A robot's forearm stands on a bracket that is bolted to the flat side of its elbow servo. When the arm reaches forward with a load, the bracket's rear edge tries to lift off the servo. This part ties that edge down.

- Bracket and servo are both 54 mm deep, and their rear faces are flush. The servo's long edges are chamfered 3 mm, so the bracket's support ends 51 mm from the rear face.
- Datum: the bracket's top edge on that face, at the forearm's centre line.
- Bracket: 8 mm thick, with two M3 threads 4 mm below the datum, 30 mm apart.
- Servo: a row of M3 threads 14 mm below the datum, at 10 mm pitch, of which five lie within 20 mm of the centre line. They are 5 mm deep.
- The elbow's peak torque is 65 N m; assume that this part alone resists it.
- Two a year.

Pivoting about the front end of its support, 51 mm away, 65 N m pulls the strap with 65 / 0.051 = 1.3 kN. That is a plain tension job between two flush faces, so a flat plate does it: laser-cut 6061, 2 mm thick, then tumbled.

The bracket has only two screws, so each takes 640 N. In a 2 mm plate that presses on the hole with 640 / (3 × 2) = 107 MPa, against a yield of about 240. Across the row of five holes, 39 mm of width remain, and the stress is only 16 MPa. The screws size this part, not the plate.

It is 56 × 19 mm. The outer servo holes lie 8 mm from the ends and the row 5 mm from the lower edge. Holes of 3.4 mm let the two rows of threads differ a little. With 6 mm screws, 4 mm reach into the servo and don't touch bottom.

The part in build123d (millimetres):

```python
"""Elbow strap. Ties the bracket's edge to the row of holes in the servo's flank."""

from build123d import *

def grid(width, height, x=0, y=0):
    """The corners of a rectangle about (x, y); two points if it has no width or no height."""
    return sorted({(x + i * width / 2, y + j * height / 2) for i in (-1, 1) for j in (-1, 1)})


CLEAR = {2: 2.4, 2.5: 2.9, 3: 3.4, 4: 4.5, 5: 5.5, 6: 6.6}
BIG = 54
BIG_ROWS = 42
BIG_ROW_PITCH = 10
BRACKET = (88, 54, 8)
STRAP, STRAP_SCREWS = (56, 19, 2), 5
TUBE_AT = BIG / 2 + BRACKET[2]
DOWN = (Align.CENTER, Align.CENTER, Align.MAX)
FLIP = Rot(180, 0, 0)


def under(points, z=0, frame=Location()):
    """Places for holes or screws that go up from the level z."""
    return [frame * Pos(x, y, z) * FLIP for x, y in points]


def drilled(places, d, depth):
    with Locations(*places):
        Cylinder(d / 2, depth, align=DOWN, mode=Mode.SUBTRACT)


STRAP_SERVO_HOLES = [((k - STRAP_SCREWS // 2) * BIG_ROW_PITCH, BIG_ROWS / 2 - TUBE_AT) for k in range(STRAP_SCREWS)]
STRAP_BRACKET_HOLES = grid(3 * BIG_ROW_PITCH, 0, y=-BRACKET[2] / 2)

with BuildPart() as strap:
    with BuildSketch():
        RectangleRounded(STRAP[0], STRAP[1], 3, align=(Align.CENTER, Align.MAX))
    extrude(amount=STRAP[2])
    drilled(under(STRAP_SERVO_HOLES + STRAP_BRACKET_HOLES), CLEAR[3], STRAP[2])

result = strap.part
```
